Please design the boom that carries a suction cup behind a robot gripper's frame. Three per gripper, 120 a year.

Measure from the end that seats in its collar. The collar's bore is 22 mm and 10 mm deep, and has to grip the boom by a press fit. An M12 bolt comes through the collar's floor and reaches 19 mm into the boom.

A clamp 24 mm wide, with a 25.5 mm bore, slides along the boom and must still grip with its full width when its centre is 330 mm out. The cup can sit 48 mm further out than the clamp and pulls with up to 380 N across the boom. It can also twist the boom with 28 N m. The fitter slides the clamp by hand, so the surface must be smooth.

Bending at the collar's mouth decides this piece. The cup is then 330 + 48 − 10 = 368 mm away, which gives 140 N m.

I use solid 25.4 mm bright 6061-T6 bar: it already fits the clamp's bore with 0.1 mm of play, and takes the bolt's thread directly. A tube would need a plug for that.

The root is turned to 22.07 mm, 0.07 mm over the collar's bore. Around the M12 thread it keeps a section modulus of 963 mm³, so the stress is 145 MPa, against a yield of about 270 MPa. The twist adds only about 15 MPa of shear.

The thread is 26 mm deep, so the bolt's 19 mm never bottoms. At 346 mm long, the bar reaches 4 mm past the clamp's outer face at full travel, and its tip has a 1 mm chamfer that leads the clamp on.

The part in CadQuery (millimetres):

```python
"""Rear boom."""

import math
import cadquery as cq

LEAD = 0.5  # lead-in chamfer
PRESS = 0.07  # interference on the diameter
CORE = {4: 3.3, 5: 4.2, 6: 5.0, 8: 6.8, 10: 8.5, 12: 10.2, 16: 14.0}
BOOM_D, BOOM_FIT, BOOM_THREAD, BOOM_DRILL, DIMPLE = 25.4, 22, 26, 32, 17
REAR_BOOM = 346
COLLAR_L = 14
COLLAR_FLOOR = 4


def turned(points):
    """A piece turned about Z from its (radius, z) outline."""
    return cq.Workplane("XZ").polyline(points).close().revolve(360, (0, 0), (0, 1))


def fitted_end(seat, length, d):
    """The end of a bar or tube, turned to diameter seat, from z = 0."""
    r = seat / 2
    return [(r - LEAD, 0), (r, 1), (r, length + LEAD), (d / 2, length + 3 * LEAD)]


length = REAR_BOOM
screw = 12
mouth = 0.3
core = CORE[screw]
point = math.tan(math.radians(59))

boom = turned([
    *fitted_end(BOOM_FIT + PRESS, COLLAR_L - COLLAR_FLOOR, BOOM_D),
    (BOOM_D / 2, length - 1),
    (BOOM_D / 2 - 1, length),
    (DIMPLE / 2, length),
    (0, length - DIMPLE / 2 / point),
    (0, BOOM_DRILL + core / 2 / point),
    (core / 2, BOOM_DRILL),
    (core / 2, BOOM_THREAD),
    (screw / 2, BOOM_THREAD),
    (screw / 2, mouth),
    (screw / 2 + mouth, 0),
])

result = boom
```
